This is the inner cover of a vacuum oven's door. It hides springs and latch from the user's hands. Datum: the door's centre, x and z in its plane.

- It fits into the door's folded shell, 435.6 wide and 411.6 high inside.
- Four M4 screws hold it on washers at x ±184, z ±155.
- With the door shut, the cabinet's front is 4.9 mm from these washers, and the screws' heads are 2.2 mm high. Five screw heads on that front, 2.9 mm high, face the cover, none of them opposite its own screws.
- The chamber's gasket, 333 x 308 mm with 41.5 mm corners, must pass through to the glass behind.
- The latch's keeper, with a 17 mm head, enters at x -202, z 0, on a swing of 410 mm radius. The door may sag a few millimetres when open.
- The glass beside it can reach 200 °C. No load but hands and cleaning cloths.
- 2,000 a year.

Beside glass at up to 200 °C most plastics would soften, so this is sheet steel. DC01 of 0.91 mm is enough for a cover. With the screw heads on top it takes 3.1 of the 4.9 mm, and 1.8 mm stay free to the cabinet. The cabinet's own screw heads come nearer to the bare sheet: 4.9 - 0.9 - 2.9 leaves 1.1 mm, which is still clear.

So much is cut out of the middle that a flat sheet would be floppy. I fold an 8 mm flange along all four sides, into the door. Outside it measures 434.6 x 410.6 mm, which leaves 0.5 mm to the shell all round.

The opening is the gasket's outline grown by 8 mm: 349 x 324 mm with 49.5 mm corners. It keeps the sheet off the hot silicone. The keeper's window is 22 wide and 30 high. The 2.5 mm at each side cover the swing, and the 6.5 mm above and below cover sag. Screw holes are 5 mm, to forgive the position of the washers. It is laser-cut, folded and powder-coated.

The part in CadQuery (millimetres):

```python
"""Door liner. Covers springs and latch.
x and z run from the door's centre. y = 0 is the cabinet's front with the door shut, and the door lies at negative y."""

import math

import cadquery as cq

SIDES = (-1, 1)
GA20 = 0.91
GA18 = 1.21
OVER_STUD = 5
JOINT_GAP = 0.2
ROOM_W = 300
ROOM_H = 275
ROOM_R = 25
FLANGE_W = 14
GASKET_WALL = 2.5
DOOR_W = 438
DOOR_H = 414
DOOR_BACK = -4
LINER_RIM, LINER_GAP = 8, 8
ROD_X = 184
ROD_Z = 155
RODS = [(sx * ROD_X, sz * ROD_Z) for sz in (1, -1) for sx in SIDES]
LATCH_X = -202
LATCH_Z = 24
KEEPER_DROP = 24
KEEPER_WAY = (22, 30)


def facing(y):
    """The sketch plane (x, z) at that depth; it looks toward the front."""
    return cq.Workplane("XZ", origin=(0, y, 0))


def fold(edge, y, length, height, t, ears=0):
    """A square flange on the upright outer corner line at x = edge. The sheet lies inward of it and ends two thicknesses
    short of the line; ears lengthen the flange past its bend at both ends, to close a corner."""
    cx, cy = edge - 2 * t, y - 2 * t
    c = math.sqrt(0.5)
    bend = (
        cq.Workplane("XY")
        .moveTo(edge, cy)
        .threePointArc((cx + 2 * t * c, cy + 2 * t * c), (cx, y))
        .lineTo(cx, y - t)
        .threePointArc((cx + t * c, cy + t * c), (edge - t, cy))
        .close()
        .extrude(length / 2, both=True)
    )
    leg = (
        cq.Workplane("XY")
        .center(edge - t / 2, y - (height + 2 * t) / 2)
        .rect(t, height - 2 * t)
        .extrude(length / 2 + ears, both=True)
    )
    return bend.union(leg)


def tray(width, height, y, deep, t):
    """An upright pan with four flanges and closed corners; its outer face lies at y."""
    flat_x, flat_z = width - 4 * t, height - 4 * t
    pan = facing(y).rect(flat_x, flat_z).extrude(t)
    side = fold(width / 2, y, flat_z, deep, t, ears=2 * t - JOINT_GAP)
    end = fold(height / 2, y, flat_x, deep, t, ears=t - JOINT_GAP).rotate((0, 0, 0), (0, 1, 0), 90)
    for flange, plane in ((side, "YZ"), (end, "XY")):
        pan = pan.union(flange).union(flange.mirror(plane))
    return pan


def sheet(width, height, y, t, r, middle=(0, 0)):
    """An upright round-cornered sheet or window from y toward the front."""
    return facing(y).center(*middle).rect(width, height).extrude(t).edges("|Y").fillet(r)


inset = 2 * GA18 + 1
mouth = FLANGE_W + GASKET_WALL + LINER_GAP
liner = (
    tray(DOOR_W - inset, DOOR_H - inset, DOOR_BACK, LINER_RIM, GA20)
    .cut(sheet(ROOM_W + 2 * mouth, ROOM_H + 2 * mouth, DOOR_BACK, GA20, ROOM_R + mouth))
    .cut(facing(DOOR_BACK).pushPoints(RODS).circle(OVER_STUD / 2).extrude(GA20))
    .cut(sheet(*KEEPER_WAY, DOOR_BACK, GA20, 7, middle=(LATCH_X, LATCH_Z - KEEPER_DROP)))
)

result = liner
```
